- Closes the magnetic path behind the magnets of a 14-pole outrunner, and holds them as they spin.
- Magnets: 14, each 0.2 g, 6 mm tall and 1 mm thick, standing on a circle 25.4 mm across their backs.
- Each faces the stator over about 4.25 x 6 mm, at roughly 1.2 T.
- The cap above has a spigot 25.36 mm across. Its teeth reach down between the magnets, to 1.5 mm below their upper ends, and its shoulder lies 1 mm above those ends.
- The fixed base below ends 0.3 mm under the magnets' lower ends.
- Up to 20,000 rpm, outdoors, in cooling air that may be damp.
- Weight at this radius slows the motor's response.
- Quantity: 1,200 a year.

How thin can the wall be before the steel saturates? A magnet sends 4.25 x 6 mm x 1.2 T = 31 µWb across the gap, and half of it returns each way round the ring. With a wall of 1.3 mm and a height of 7 mm that is 15.3 µWb through 9.1 mm², or 1.7 T, about as far as mild steel should go. A 1 mm wall would ask for 2.2 T, so 1.3 mm it is, and 28 mm outside.

Strength doesn't decide it: at 20,000 rpm a magnet presses outward with about 11 N, and the ring backs it all round.

The ring is turned and bored from S235 tube in one chucking, so bore and outside run true to each other and little steel is wasted. It reaches 1 mm above the magnets to meet the cap's shoulder. The upper inside edge has a 0.3 mm chamfer that leads it over the spigot. The outside and the lower end are painted against rust. The bore stays bare for the glue, which leaves strips of steel about 1 mm wide between the magnets open to the damp air. So once the magnets are in, and before the rotor is balanced, these strips get a thin coat of epoxy, brushed on from the cap's teeth down to the lower end. The magnets stand 1 mm proud of the steel, so the coat stays clear of the stator.

The part in build123d (millimetres):

```python
"""Flux ring."""

from build123d import *

BELL_D = 28
STATOR_D = 23
AIR_GAP = 0.2
MAGNET_T = 1
RING_BORE, RING_H = STATOR_D + 2 * (AIR_GAP + MAGNET_T), 7
EDGE = 0.3  # lead-in chamfers


def outline(corners):
    """A polygon through corners (x, y, radius), each rounded by its radius."""
    area = sum(a[0] * b[1] - b[0] * a[1] for a, b in zip(corners, corners[1:] + corners[:1]))
    with BuildSketch() as sketch:
        Polygon(*[c[:2] for c in (corners if area > 0 else corners[::-1])], align=None)
        for x, y, radius in corners:
            if radius:
                fillet(sketch.vertices().sort_by_distance((x, y, 0))[0], radius)
    return sketch.sketch


def turned(points):
    """The half section through points (radius, z), ready to revolve about Z."""
    return Plane.XZ * outline([(*p, 0)[:3] for p in points])


# The outside and the lower end are painted. The bore is left bare for the glue, and coated with epoxy between the magnets once they are in
inner, outer = RING_BORE / 2, BELL_D / 2
with BuildPart() as ring:
    revolve(turned([(inner, 0), (outer, 0), (outer, RING_H), (inner + EDGE, RING_H), (inner, RING_H - EDGE)]), Axis.Z)

result = ring.part
```
